A robot's 2 kg battery goes in through an opening of 102 x 148 mm in its steel floor, and a cover must close this from below and bear the pack. Take the opening's centre as datum, with the 148 mm across.

The floor has M4 threads 40 mm fore and aft and 84 mm to each side. Nuts 7.9 mm across stick out 2 mm below it at 18 mm fore and aft, 87 mm to each side. Two foam pads, 20 x 130 mm, sit on the cover 18 mm fore and aft of the centre. The floor is 32 mm above the ground, thresholds of 12.7 mm pass beneath, and bumps reach 5 g. Quantity: 500 a year.

The cover hangs below the robot's floor, so it should be flat, thin and hard to dent. A laser-cut blank of 2.5 mm S235 with powder does this, and leaves 29.5 mm to the ground.

It measures 114 x 188 mm, which overlaps the opening by 6 mm at front and back and 20 mm at the sides, where the four screws sit. Each of those sides has a notch 52 mm wide and 14 deep, so that the plate lies flat instead of resting on the protruding nuts.

In a 5 g bump the pack presses with 100 N over a span of 168 mm: with the load spread over the pads' 130 mm, 100 x (168 / 4 - 130 / 8) = 2.6 N m, or 22 MPa in the full width. The 4.8 mm holes give the M4 screws play, and corners are rounded to 4 mm for the hands that change the battery.

CAD program (CadQuery, mm):

```python
"""Battery door.

x forward, y to the left, z up from the door's underside; the opening's centre is at x = -109, y = 0.
"""

import cadquery as cq

SHEET = 2.5
BATTERY = (98, 144, 72)
BATTERY_X = -109
STRAP_W = 60
DOOR_SCREWS = [(BATTERY_X + dx, y) for dx in (-40, 40) for y in (-84, 84)]

door = (
    cq.Workplane("XY")
    .moveTo(BATTERY_X, 0)
    .rect(BATTERY[0] + 16, BATTERY[1] + 44)
    .extrude(SHEET)
    # clear of the nuts that stick out below the floor
    .pushPoints([(BATTERY_X, side * (BATTERY[1] + 44) / 2) for side in (-1, 1)])
    .rect(STRAP_W - 8, 28)
    .cutBlind(SHEET)
    .edges("|Z")
    .fillet(4)
    .faces(">Z")
    .workplane(origin=(0, 0, 0))
    .pushPoints(DOOR_SCREWS)
    .hole(4.8)
)

result = door
```
